- Visible outer cover of a sprung wheel fork on an indoor robot. It hides the fork's bracket and keeps hands off the wheel's outer side.
- Datum: the wheel's middle; x outboard, y toward the robot's middle, z up. The floor is at z -150.
- Tyre: 300 across and 76 wide, turning. It must pass out of the cover below, in front and behind.
- Bracket: its outer face is at x 58.5, with M4 threads at y 0, z 70 and z 130. It crosses the tyre at z 158 to 162, within y ±25.
- A wheel guard hangs under the bracket, 4 mm off the rubber and 2 mm thick. It reaches 45° to each side of the tyre's top, out to radius 156 and x ±44.
- An inner cover meets this one at x -46.5.
- The robot's body comes down as the spring works: out to x 59, forward to y -101, down to z 177.
- A distance sensor looks out toward -y through two round eyes, 12 across, at x 18 and 38, z 145.
- Knocks from chairs, wet floors; in full view among white covers.
- 80 a year.

A closed, rounded shape with a wheel slot, a well and deep screw bosses would need a costly mould with slides. At 80 a year it's printed in PA12 powder, then filled, sanded and sprayed.

The wall is 2 mm, with 20 mm rounds along the outer edges. The outside stands at x 76. The tyre's slot runs to x 46.5, which leaves 8.5 mm beside the rubber. Its front opening ends at z 113, so the wall above it can carry the sensor. The eyes' holes are 12.4.

Held at its outboard end alone, that wall would be too soft for knocks. Over the opening it is 93 mm long, 73 high and 2 thick: with PA12 at 1700 MPa, 5 N on the free end would bend it 16 mm, and the wheel guard is 5.5 mm behind. So the inner cover's designer is asked for a lip 2 mm thick that reaches 8 mm behind the free end, from z 115 to 175, with 0.2 mm of play. It slides into place as the inner cover is put on, after this one. A push on the free end then lands on the inner cover's front wall, 34 mm from that cover's side. That side is cut away above z 150, so only the 37 mm of height below that count as held: 5 N bends the wall about 1.6 mm there, and 5 N on the middle of the wall over the opening bends that about 0.6 mm. At 30 N that makes 9 and 4 mm, still short of the guard, which is 5.5 mm behind the middle and over 20 mm behind the free end. The function below draws both covers, the inner one with this lip.

Above z 150 everything inboard of x 62 is cut away behind the front wall. At full bump the body then clears the edges of this cut by 3 mm at the side and 27 mm below.

Two 15 mm posts land on the bracket. Each leaves 4 mm under its M4 head, which sits well below the skin.

The model, in CadQuery:

```python
"""Fork fairing A."""

import cadquery as cq

CLEAR = {3: 3.4, 4: 4.5, 5: 5.5, 6: 6.6, 8: 9}  # clearance holes
BOND = 0.2  # glue line
PEG_PLAY = 2 * BOND
FORK_FLOOR = 4
LEG_GAP = 46.5
LEG_T = 12
LEG_OUT = LEG_GAP + LEG_T
COVER_HOLES = [(0, 70), (0, 130)]
FORK_SIDE = [(-115, 204, 26), (-115, 92, 200), (-76, -66, 62), (58, -66, 56), (58, 204, 26)]  # y, z, corner radius
FORK_HALF, FORK_EDGE_R, FORK_WALL, SLOT_HALF, SLOT_TOP = 76, 20, 2, 46.5, 113
FORK_BROW, FORK_RAMP, FORK_WELL = 186, (8, 42), (62, -108, 150)  # the well leaves 27 under the robot's body at full bump
EYES, EYE_D = [(18, 145), (38, 145)], 12


def block(x0, x1, y0, y1, z0, z1):
    return cq.Workplane(origin=(x0, y0, z0)).box(x1 - x0, y1 - y0, z1 - z0, centered=False)


def fork_body(wall):
    """The smooth body of a fork cover, or with wall the room in it."""
    outline = (
        cq.Workplane("YZ", origin=(wall - FORK_HALF, 0, 0))
        .polyline([(y, z) for y, z, _ in FORK_SIDE])
        .close()
    )
    if wall:
        outline = outline.offset2D(-wall, "intersection")
    body = outline.extrude(2 * (FORK_HALF - wall))
    for y, z, r in FORK_SIDE:
        body = body.edges(cq.selectors.NearestToPointSelector((0, y, z))).fillet(r - wall)
    return body.faces("<X or >X").edges().fillet(FORK_EDGE_R - wall)


def fork_cover():
    """The outer part of the front left cover."""
    well_x, well_y, well_z = FORK_WELL
    bosses = cq.Workplane("YZ", origin=(LEG_OUT, 0, 0)).pushPoints(COVER_HOLES).circle(15 / 2).extrude(40)
    cover = fork_body(0).cut(fork_body(FORK_WALL).cut(bosses))

    cover = cover.cut(block(-200, -SLOT_HALF, -200, 200, -100, 300))
    slot = block(-SLOT_HALF - 5, SLOT_HALF, -200, 200, -100, SLOT_TOP).edges("|Y and >X and >Z").fillet(6)
    cover = cover.cut(slot)
    cover = cover.cut(block(-SLOT_HALF, SLOT_HALF, 0, 200, 0, 300))  # the tyre passes out at the back

    # the robot's body dips in here
    well = (
        cq.Workplane("YZ", origin=(-200, 0, 0))
        .polyline([(well_y, 300), (well_y, FORK_BROW - 4), (well_y + 8, well_z), (200, well_z), (200, 300)])
        .close()
        .extrude(200 + well_x)
    )
    brow = (
        cq.Workplane("XZ", origin=(0, 200, 0))
        .polyline([(-200, FORK_BROW), (FORK_RAMP[0], FORK_BROW), (FORK_RAMP[1], 205), (-200, 205)])
        .close()
        .extrude(400)
    )
    cover = cover.cut(well).cut(brow)

    # screws that are sunk into the bosses
    shanks = (
        cq.Workplane("YZ", origin=(LEG_OUT - 1, 0, 0))
        .pushPoints(COVER_HOLES)
        .circle(CLEAR[4] / 2)
        .extrude(FORK_FLOOR + 2)
    )
    heads = (
        cq.Workplane("YZ", origin=(LEG_OUT + FORK_FLOOR, 0, 0))
        .pushPoints(COVER_HOLES)
        .circle(8.5 / 2)
        .extrude(160)
    )
    eyes = cq.Workplane("XZ", origin=(0, -100, 0)).pushPoints(EYES).circle((EYE_D + PEG_PLAY) / 2).extrude(30)
    return cover.cut(shanks).cut(heads).cut(eyes)


result = fork_cover()
```
